Hot R134a vapour has to get from a compressor on rubber mounts to a fixed condenser. The compressor sways up to 1 mm, and the connection must live with that for years. Design pressure is 25 bar.

Datum: mouth of the compressor's port; x right, y rear, z up, in mm.

- Compressor port: bore 4.9, facing right.
- Condenser inlet: mouth at (53, -109, 55), bore 4.95, also facing right.
- Both joints are brazed, with 8 mm inserted.

Free space:
- Between fan and compressor, from y = -31 to +4; below z = -30, only left of x = 46. The port's own stub runs to the left of the datum.
- To the right of condenser and fan, x = 43 to 75, above z = 34.
- The compressor's feet and bolts reach up to z = -64, and the bath's insulation is at z = 86.

Build rate is 1,500 units a year, one in each.

Sway decides this part, not pressure. The two mouths are only 133 mm apart. A direct copper tube, held at both ends, would see roughly 3 × 117,000 MPa × 4.8 × 1 / 133² = 95 MPa at each 1 mm swing, which invites fatigue.

So I make the line long. It leaves the condenser to the right, runs back past the fan, crosses behind it, drops 95 mm, returns to the right and climbs to the port. That gives about 450 mm of tube with runs in all three directions, so sway in any direction bends a long length. I estimate 25 MPa for 1 mm, still to be tested.

- **Tube:** copper, 4.8 mm outside with a 0.7 mm wall. It slips into both mouths with 0.1 to 0.15 mm of clearance for filler. Hoop stress is 2.5 × 3.4 / (2 × 0.7) = 6 MPa.
- **Bends:** six, all at 10 mm radius, about two diameters, so one bending tool makes them all.

The model, in FreeCAD:

```python
"""Discharge line, in the whole bath's coordinates: the brief's datum, the mouth of the compressor's port, is at (14, -30, 112) here."""

import math
import FreeCAD as App
import Part
from FreeCAD import Vector

COND_X, COND_Y, COND_Z = -6, -139, 103.5
TUBES = 6
TUBE_PITCH = 25.4
TUBE_Z = [(i - (TUBES - 1) / 2) * TUBE_PITCH for i in range(TUBES)]
SHROUD_W = 126
DISCHARGE_PORT = (14, -30, 112)
SOCKET = 8
TUBE_END = COND_X + SHROUD_W / 2 + 10
SMALL_TUBE = (4.8, 0.7)
SMALL_R = 10
LOOP_X, LOOP_Y, LOOP_LOW, LOOP_TOP, DISCHARGE_X = 36, -45, 72, COND_Z + TUBE_Z[-1], 82
DISCHARGE_WAY = [(TUBE_END - SOCKET, COND_Y, LOOP_TOP), (DISCHARGE_X, COND_Y, LOOP_TOP), (DISCHARGE_X, LOOP_Y, LOOP_TOP),
                 (-LOOP_X, LOOP_Y, LOOP_TOP), (-LOOP_X, LOOP_Y, LOOP_LOW), (LOOP_X, LOOP_Y, LOOP_LOW),
                 (LOOP_X, *DISCHARGE_PORT[1:]), (DISCHARGE_PORT[0] - SOCKET, *DISCHARGE_PORT[1:])]


def swept(path, d, wall=None):
    """Rod or tube along a path."""
    first = path.OrderedEdges[0]
    start = path.OrderedVertexes[0].Point
    direction = first.tangentAt(first.FirstParameter)

    def rod(radius):
        profile = Part.Wire(Part.Circle(start, direction, radius).toShape())
        return path.makePipeShell([profile], True, False)

    piece = rod(d / 2)
    if wall:
        piece = piece.cut(rod(d / 2 - wall))
    return piece


def bent(way, radius, d, wall=None):
    """Rod or tube bent round the corners of a way."""
    points = [Vector(*p) for p in way]
    edges = []
    start = points[0]
    for before, corner, after in zip(points, points[1:], points[2:]):
        back = (before - corner).normalize()
        ahead = (after - corner).normalize()
        half = back.getAngle(ahead) / 2
        setback = radius / math.tan(half)
        arc_start = corner + back * setback
        arc_mid = corner + (back + ahead).normalize() * (radius / math.sin(half) - radius)
        arc_end = corner + ahead * setback
        edges.append(Part.LineSegment(start, arc_start).toShape())
        edges.append(Part.Arc(arc_start, arc_mid, arc_end).toShape())
        start = arc_end
    edges.append(Part.LineSegment(start, points[-1]).toShape())
    return swept(Part.Wire(edges), d, wall)


result = bent(DISCHARGE_WAY, SMALL_R, *SMALL_TUBE)
Part.show(result)
```
